This box hangs behind a robot's body, holds one battery and takes the castor's load. Weight here is welcome: it keeps the castor down.

Datum: robot's middle x, axle y, floor z. It slides forward over two side plates, 296 mm over their faces, ending at y −132, with M5 threads at y −124, z 67 and 179. A castor swivels at y −163 and needs a clear radius of 54 mm; its support stands on the box's floor at z 56 and needs M4 threads at x ±82, y −152 and −248. The battery strap needs them at x ±102, y −184.5; a cradle below at x ±116, y −148 and −166; a lid at z 192 at x ±130, y −159.5 and x ±118, y −204. The battery spans x ±91, y −268 to −101.

A 12 mm bumper follows the top edge, bent to 12 mm inside radius at corners. Everything must turn inside a 350 mm radius. The castor pushes up with as much as 260 N on a level floor, and more over floor joints. Fifty a year.

Since weight is welcome and the castor knocks this part, I choose 2 mm DC01 steel. It is laser-cut, folded and powder coated, which needs no tooling at 50 a year. A floor and three walls come from one blank.

The floor is open round the castor: a slot 108 mm wide that runs out at the front, since the castor's sweep passes the floor's front edge at y −139. Pressed M4 nuts give threads that 2 mm sheet cannot.

The side walls follow the body to y −138, then turn in by 15° to a back 228 mm wide. That still clears the battery and draws the corners in for turning. Their front ends lie on the side plates with 0.1 mm of play each side for the coatings, and take the four M5 screws.

A ledge, 22 × 70 mm, is folded in from each side wall to carry the lid. The rear corners are notched 9 mm each way over the bumper's 15 mm height, because a sharp corner would press into its bend.

The part in FreeCAD (millimetres):

```python
"""Rear box. A floor with three walls folded up, in steel: it takes the caster's blows and keeps the weight aft. z = 0 is its underside."""

import math
import FreeCAD as App
import Part
from FreeCAD import Vector

THIN, SHEET, PLATE = 1.5, 2, 3
BEND_R = {THIN: 1.5, SHEET: 2, PLATE: 4}
CLEAR = {3: 3.4, 4: 4.5, 5: 5.5, 6: 6.6}
CLINCH = {4: (5.4, 7.9, 2), 6: (8.7, 11, 4)}  # self-clinching nuts: shank, body, height
EDGE_BREAK = 0.3  # the outer sheets are too large to tumble, and are brushed on both faces while flat
BODY_X = 148
BOX_BOTTOM, BOX_TOP, BOX_REAR, BOX_KNEE, BOX_ANGLE = 54, 192, -273, -138, 15
BOX_PLAY = 0.1  # room for the coats; the tabs spring over the side plates' lead-ins
BOX_X = BODY_X + BOX_PLAY + SHEET
BOX_SIDE_L = (BOX_KNEE - BOX_REAR) / math.cos(math.radians(BOX_ANGLE))
BOX_REAR_X = BOX_X - (BOX_KNEE - BOX_REAR) * math.tan(math.radians(BOX_ANGLE))
BOX_TAB_END, BOX_SCREW_Y, BOX_SCREW_Z = -113, -124, (67, 179)
BOX_SEAM, BOX_RELIEF, CORNER_NOTCH = 1.8, 5, 9  # walls, floor bends and the walls' top ends stop this far from a corner
LEDGE_W, LEDGE_FROM, LEDGE_TO, LEDGE_SCREWS, LEDGE_SCREW_IN = 22, 14, 84, (26, 72), 14  # under the lid
CASTER_Y = -163
CASTER_ROOM_R = 54
BRIDGE_SCREWS = (164, 96)
BRIDGE_SCREW_Y = -200
CRADLE_SCREW_X = 116
CRADLE_SCREW_Y = (-148, -166)
BATTERY = (181, 76, 167)  # 12 V 18 Ah, M5 terminals
REAR_BATTERY_BACK = BOX_REAR + SHEET + 3
REAR_BATTERY_Y = REAR_BATTERY_BACK + BATTERY[2] / 2
STRAP_SCREW_X = 102
STRIP_H = 15
REAR_STRIP_Z = 185


def grid(pitch, centre=(0, 0)):
    return [(centre[0] + i * pitch[0] / 2, centre[1] + j * pitch[1] / 2) for i in (-1, 1) for j in (-1, 1)]


def folded(t, start, corner, end):
    """Section of a sheet folded once, to the left. Its outer face runs through the three points; the metal lies to their left."""
    way_in, way_out = (corner - start).normalize(), (end - corner).normalize()
    left_in, left_out = Vector(-way_in.y, way_in.x, 0), Vector(-way_out.y, way_out.x, 0)
    both = left_in + left_out
    centre = corner + both * ((BEND_R[t] + t) / (1 + left_in.dot(left_out)))
    middle = both * (1 / both.Length)
    outer = [centre - n * (BEND_R[t] + t) for n in (left_in, middle, left_out)]
    inner = [centre - n * BEND_R[t] for n in (left_out, middle, left_in)]
    start_back, end_back = start + left_in * t, end + left_out * t
    section = [
        Part.LineSegment(start, outer[0]),
        Part.Arc(*outer),
        Part.LineSegment(outer[2], end),
        Part.LineSegment(end, end_back),
        Part.LineSegment(end_back, inner[0]),
        Part.Arc(*inner),
        Part.LineSegment(inner[2], start_back),
        Part.LineSegment(start_back, start),
    ]
    return Part.Face(Part.Wire([s.toShape() for s in section]))


def cut_edges(shape, t):
    """Where the outline and the windows of a sheet of thickness t meet its two faces. Small holes and bend reliefs are left out."""
    edges = []
    for edge in shape.Edges:
        if edge.Length <= (40 if edge.isClosed() else 3.5 * t):
            continue
        middle = edge.valueAt((edge.FirstParameter + edge.LastParameter) / 2)
        faces = shape.ancestorsOfType(edge, Part.Face)
        one, other = [f.normalAt(*f.Surface.parameter(middle)) for f in (faces[0], faces[-1])]
        if abs(one.dot(other)) < 0.5:
            edges.append(edge)
    return edges


CRADLE_SCREWS = [(s * CRADLE_SCREW_X, y) for s in (1, -1) for y in CRADLE_SCREW_Y]
REAR_STRAP_SCREWS = [(s * STRAP_SCREW_X, REAR_BATTERY_Y) for s in (1, -1)]
BRIDGE_HOLES = grid(BRIDGE_SCREWS, (0, BRIDGE_SCREW_Y))
# The right wall's frame: x outward, y up, z aft along the wall
BOX_WALL = App.Placement(
    Vector(BOX_X, BOX_KNEE, 0),
    App.Rotation(Vector(0, 0, 1), -BOX_ANGLE) * App.Rotation(Vector(1, 0, 0), 90),
)


def by_wall(out, along):
    p = BOX_WALL.multVec(Vector(out, 0, along))
    return Vector(p.x, p.y, 0)


def on_wall(shape, along):
    """The shape, moved from the origin to a place along the right wall."""
    place = BOX_WALL * App.Placement(Vector(0, 0, along), App.Rotation())
    return shape.transformed(place.toMatrix())


LID_SCREWS = [by_wall(-LEDGE_SCREW_IN, a) for a in LEDGE_SCREWS]

height, turn = BOX_TOP - BOX_BOTTOM, BEND_R[SHEET] + SHEET
first, last = by_wall(-turn, SHEET), by_wall(-turn, BOX_SIDE_L - BOX_RELIEF)
rear_end = Vector(BOX_REAR_X - BOX_RELIEF, BOX_REAR + turn, 0)
notch_z = REAR_STRIP_Z - STRIP_H / 2 - BOX_BOTTOM

# Floor, open round the caster
outline = [Vector(CASTER_ROOM_R, CASTER_Y, 0), Vector(CASTER_ROOM_R, first.y, 0), first, last, rear_end]
outline = outline + [Vector(-p.x, p.y, 0) for p in reversed(outline)]
caster_arc = Part.Arc(outline[-1], Vector(0, CASTER_Y - CASTER_ROOM_R, 0), outline[0]).toShape()
floor = Part.Face(Part.Wire(Part.makePolygon(outline).Edges + [caster_arc])).extrude(Vector(0, 0, SHEET))
floor = floor.cut([
    Part.makeCylinder(CLINCH[4][0] / 2, SHEET + 2, Vector(x, y, -1))
    for x, y in BRIDGE_HOLES + REAR_STRAP_SCREWS + CRADLE_SCREWS
])

# Back wall
back_bend = folded(SHEET, Vector(BOX_REAR, turn + 1, 0), Vector(BOX_REAR, 0, 0), Vector(BOX_REAR + turn + 1, 0, 0))
back_bend = back_bend.extrude(Vector(0, 0, 2 * rear_end.x))
back_bend = back_bend.transformed(
    App.Placement(Vector(-rear_end.x, 0, 0), App.Rotation(Vector(1, 1, 1), 120)).toMatrix()
)
back_x = BOX_REAR_X - BOX_SEAM
back = Part.makeBox(2 * back_x, SHEET, height - turn, Vector(-back_x, BOX_REAR, turn))

# Side wall, with the tab that lies on the side plate
side_bend = folded(SHEET, Vector(-turn - 1, 0, 0), Vector(0, 0, 0), Vector(0, turn + 1, 0))
side_bend = on_wall(side_bend.extrude(Vector(0, 0, BOX_SIDE_L - BOX_RELIEF - SHEET)), SHEET)
wall = folded(SHEET, by_wall(0, BOX_SIDE_L - BOX_SEAM), Vector(BOX_X, BOX_KNEE, 0), Vector(BOX_X, BOX_TAB_END, 0))
wall = wall.extrude(Vector(0, 0, height - turn)).translated(Vector(0, 0, turn))
wall = wall.cut([
    Part.makeCylinder(CLEAR[5] / 2, SHEET + 2, Vector(BOX_X - SHEET - 1, BOX_SCREW_Y, z - BOX_BOTTOM), Vector(1, 0, 0))
    for z in BOX_SCREW_Z
])

# The corner is cut back under the bumper's bend
back_notch = Part.makeBox(CORNER_NOTCH, SHEET, STRIP_H, Vector(BOX_REAR_X - CORNER_NOTCH, BOX_REAR, notch_z))
back = back.cut([back_notch, back_notch.mirror(Vector(0, 0, 0), Vector(1, 0, 0))])
side_notch = Part.makeBox(SHEET, STRIP_H, CORNER_NOTCH, Vector(-SHEET, notch_z, 0))
wall = wall.cut(on_wall(side_notch, BOX_SIDE_L - CORNER_NOTCH))

# Ledge for the lid, between two reliefs
ledge_room = Part.makeBox(
    3 * SHEET, 2 * (turn + SHEET), LEDGE_TO - LEDGE_FROM + 2 * SHEET,
    Vector(-1.5 * SHEET, height - turn - SHEET, 0),
)
wall = wall.cut(on_wall(ledge_room, LEDGE_FROM - SHEET))
ledge = folded(SHEET, Vector(0, height - turn - SHEET, 0), Vector(0, height, 0), Vector(-LEDGE_W, height, 0))
ledge = on_wall(ledge.extrude(Vector(0, 0, LEDGE_TO - LEDGE_FROM)), LEDGE_FROM)
ledge = ledge.cut([
    Part.makeCylinder(CLINCH[4][0] / 2, SHEET + 2, Vector(p.x, p.y, height - SHEET - 1))
    for p in LID_SCREWS
])

side = wall.fuse([side_bend, ledge]).removeSplitter()
other_side = side.mirror(Vector(0, 0, 0), Vector(1, 0, 0))
box = floor.fuse([back_bend, back, side, other_side]).removeSplitter().Solids[0]
box = box.makeChamfer(EDGE_BREAK, cut_edges(box, SHEET))

result = box
Part.show(result)
```
